All distances run outward along the shaft from the face of a sealed motor tub's collar.

- Job: closes the collar round a pool robot's drive shaft, and carries the shaft's outer bearing and its seals.
- Collar: 47 mm across, bore 38.3, with a recess 41.1 across and 2.7 deep for an O-ring 38 × 2. Two screw pilots lie 29 mm from the axis, 70° apart.
- Shaft: 10 mm across from a shoulder at 22.6, where a bearing 10 × 22 × 6 sits. The gearbox (face at -16.4) locates the shaft endwise. A 16 mm coupling lies inside, up to 9.6.
- Seals: two, 10 × 22 × 7, outside diameter 22.2.
- Outer end: passes a hole of 31.9 in a wall from 42.6 to 45.6. A pinion begins at 45.6.
- Load: 139 N across the shaft at 50.6.
- Water at 2.5 m outside, dry inside.
- 20,000 a year.

The bearing carries more than the pinion's 139 N, because the pinion overhangs it by 25 mm. With the gearbox's face, 42 mm behind the bearing, as the other support, it takes 139 × 67/42 = 222 N. Glass-filled PBT is stiff enough for that and swells little in water.

The piece is moulded, and both seats are then bored, since a moulded bore wouldn't be round enough for seals. The bearing's seat is 22.03, so the bearing can slide and doesn't fight the gearbox. The seals press into 22.0, against a rib 1.2 thick that parts them from the bearing.

A 37.9 spigot leaves 1.6 mm for the 2 mm O-ring, a squeeze of 20 %. Its tip tapers, to open the ring as it enters. Outside, a cone leads down to the 31.6 nose, which ends 0.5 short of the pinion.

CAD program (build123d, mm):

```python
"""Seal carrier. z runs outward along the shaft, and the collar's face is at z = 117.4."""

import math
from build123d import *

WALL = 3
CLEAR = 4.3
COLLAR_END = 117.4
COLLAR_R = 23.5
COLLAR_BORE = 38
CARRIER_EARS = [(29 * math.cos(math.radians(a)), 29 * math.sin(math.radians(a))) for a in (55, 125)]
NOSE_D, BEARING_X, SEAL_X = 31.6, 140, 148  # the pinion, 31.2 across, comes out with the motor tub through the wall's hole for the nose
SEAT_D = 22
SEAT_WIDTH = 7
SEALS = 2
BEARING_SEAT = SEAT_D + 0.03
UP = (0, 0, 1)


def tan(degrees):
    return math.tan(math.radians(degrees))


def sin(degrees):
    return math.sin(math.radians(degrees))


def facing_up(edges):
    face = Face(Wire(edges))
    return face if face.normal_at().Z > 0 else -face


def contour(*corners):
    """A sketch through corners (x, y), or (x, y, radius) where they are rounded."""
    points, stops = [Vector(c[:2]) for c in corners], []
    for k, c in enumerate(corners):
        p = points[k]
        a, b = (points[k - 1] - p).normalized(), (points[(k + 1) % len(points)] - p).normalized()
        r, half = c[2] if len(c) > 2 else 0, a.get_angle(b) / 2
        stops.append((p + a * (r / tan(half)), p + (a + b).normalized() * (r / sin(half) - r), p + b * (r / tan(half))) if r else (p,))
    edges = []
    for stop, following in zip(stops, stops[1:] + stops[:1]):
        if len(stop) == 3:
            edges.append(Edge.make_three_point_arc(*stop))
        edges.append(Edge.make_line(stop[-1], following[0]))
    return facing_up(edges)


def disc(d, at=(0, 0)):
    return Face(Wire.make_circle(d / 2, Plane((*at, 0))))


def half_section(*corners):
    """Corners (radius, z), ready to revolve about Z."""
    return Plane.XZ * contour(*corners)


def rod(d, start, end):
    way = Vector(end) - Vector(start)
    return Solid.make_cylinder(d / 2, way.length, Plane(start, z_dir=way))


CARRIER_START, CARRIER_END = COLLAR_END - 6, SEAL_X + SEALS * SEAT_WIDTH + 0.5
stock = 0

spigot, nose, seat, face = COLLAR_BORE / 2 - 0.05, NOSE_D / 2, SEAT_D / 2, COLLAR_END + WALL
start, end = CARRIER_START, CARRIER_END
outside = [(spigot - 0.6, start), (spigot, start + 1.5), (spigot, COLLAR_END + 1), (spigot, face), (nose + 0.3, BEARING_X - 6), (nose, end - 0.6), (nose - 0.6, end)]
bore = BEARING_SEAT / 2
inside = [(seat + 0.5, end), (seat - 0.4 * stock, end - 0.8), (seat - stock, SEAL_X), (9, SEAL_X), (9, SEAL_X - 1.2), (bore - stock, SEAL_X - 1.2), (bore - 0.7 * stock, BEARING_X - 1),
          (bore + 0.4, BEARING_X - 6), (spigot - 2.9, face), (spigot - 2.7, start)]
with BuildPart() as carrier:
    extrude(Pos(Z=COLLAR_END) * disc(2 * COLLAR_R).fuse(*(disc(13, (0.97 * x, 0.97 * y)) for x, y in CARRIER_EARS)).cut(disc(2 * spigot - 2)), WALL, dir=UP)
    revolve(half_section(*outside, *inside), Axis.Z)
    add([rod(CLEAR, (*ear, start), (*ear, face + 1)) for ear in CARRIER_EARS], mode=Mode.SUBTRACT)

result = carrier.part
```
